- Front door over the instruments in a laboratory coater's cabinet. They are read, set and drawn out through it.
- Datum: the frame's front face; x from the cabinet's middle to the right, heights from the floor, in mm.
- Opening to cover: x 86 to 410, 125 to 695 high.
- Two weld-on hinges at the right: pins upright at x 439, 2.6 ahead of the frame, at heights 200 and 616. Each door leaf is 17 long and 30 high, and lies on the door's inner side. The door opens 95°.
- A magnetic catch pulls with 40 N on a flat face 18.5 ahead of the frame, at x 92 to 104, 540 to 580 high.
- The next door ends at x 60.
- Clean, dry room. The machine is built 30 times a year, with one such door.

A magnet has to hold the door by a flat face 18.5 off the frame, while the hinge pins lie only 2.6 off it. A sheet with a bevelled rim joins the two: 1.5 thick DC01, which the magnet attracts, laser-cut and bent up 40° on all four sides.

The door is 367 x 616 outside and laps the opening all round. Each bevel is 20 long, so a hinge leaf of 17 finds its seat on it. The rim comes back to about 5 from the frame. The flat part starts at x 90, just before the catch at 92.

The rim also makes the thin sheet stiff. Two bevels of 20 x 1.5, some 6.2 off the section's middle, add at least 60 mm² x 6.2² = 2,300 mm⁴ to the flat sheet's 100.

The bevels' ends are cut at a slant, so that they can be welded at the corners. Each bevel starts 3 x sin 40° = 1.9 outside the flat part's edge. If it were only as long as that edge at its root, a gap of 1.4 inside and 2.7 outside would be left at the corners, too wide for a clean weld in 1.5 sheet. So each bevel runs 0.9 past its bend at both ends, which closes the gap to 0.1 inside and 1.5 outside, a groove for the weld. Between the bends' ends a hole of about 1 stays at each corner, which the weld fills too. The door weighs about 2.8 kg, which pulls sideways on each hinge with only 27 N x 183 / 416 = 12 N.

The model, in CadQuery:

```python
"""Right door.

The origin is the middle of its outer face: x 256.5, 408 high and 20 ahead of the frame.
Here x points to the right, y down and z toward the frame.
"""

import math
import cadquery as cq

SHEET = 1.5
CAB_DOORS = {"left": (-440, 60), "right": (73, 440)}
CAB_DOOR_H = 616
BEVEL_ANGLE, BEVEL_LEG = 40, 20
BEVEL_PAST = 0.9  # how far each bevel runs past both ends of its bend, to close the corners for welding


def fold(start, turn, length, t, leg, angle=90, spread=0, past=0):
    """A flange bent up, with an inside radius of t, from the edge at start of a sheet that lies on z = 0.

    The edge is start away from the origin, towards turn degrees from +x.
    The flange runs past both ends of its bend by past.
    """
    a = math.radians(angle)

    def on_bend(r, v):
        return r * math.sin(v), 2 * t - r * math.cos(v)

    root = on_bend(2 * t, a)
    bend = (
        cq.Workplane("XZ")
        .moveTo(0, 0)
        .threePointArc(on_bend(2 * t, a / 2), root)
        .lineTo(*on_bend(t, a))
        .threePointArc(on_bend(t, a / 2), (0, t))
        .close()
        .extrude(length / 2, both=True)
    )
    plane = cq.Plane(
        origin=(root[0], 0, root[1]),
        xDir=(0, -1, 0),
        normal=(-math.sin(a), 0, math.cos(a)),
    )
    half = length / 2 + past
    flange = (
        cq.Workplane(plane)
        .polyline([
            (-half, 0),
            (half, 0),
            (half + spread, leg),
            (-half - spread, leg),
        ])
        .close()
        .extrude(t)
    )
    return bend.union(flange).translate((start, 0, 0)).rotate((0, 0, 0), (0, 0, 1), turn)


def pan(w, h, t, leg, angle, past):
    """A sheet of w x h overall with four flanges, whose slanted ends close the corners for welding."""
    spread = leg * math.cos(math.radians(angle))
    rim = spread + 2 * t * math.sin(math.radians(angle))
    x, y = w / 2 - rim, h / 2 - rim
    sheet = cq.Workplane("XY").box(2 * x, 2 * y, t, centered=(True, True, False))
    for turn in (0, 180):
        sheet = sheet.union(fold(x, turn, 2 * y, t, leg, angle, spread, past))
        sheet = sheet.union(fold(y, turn + 90, 2 * x, t, leg, angle, spread, past))
    return sheet


side = "right"

x0, x1 = CAB_DOORS[side]
door = pan(x1 - x0, CAB_DOOR_H, SHEET, BEVEL_LEG, BEVEL_ANGLE, BEVEL_PAST)

result = door
```
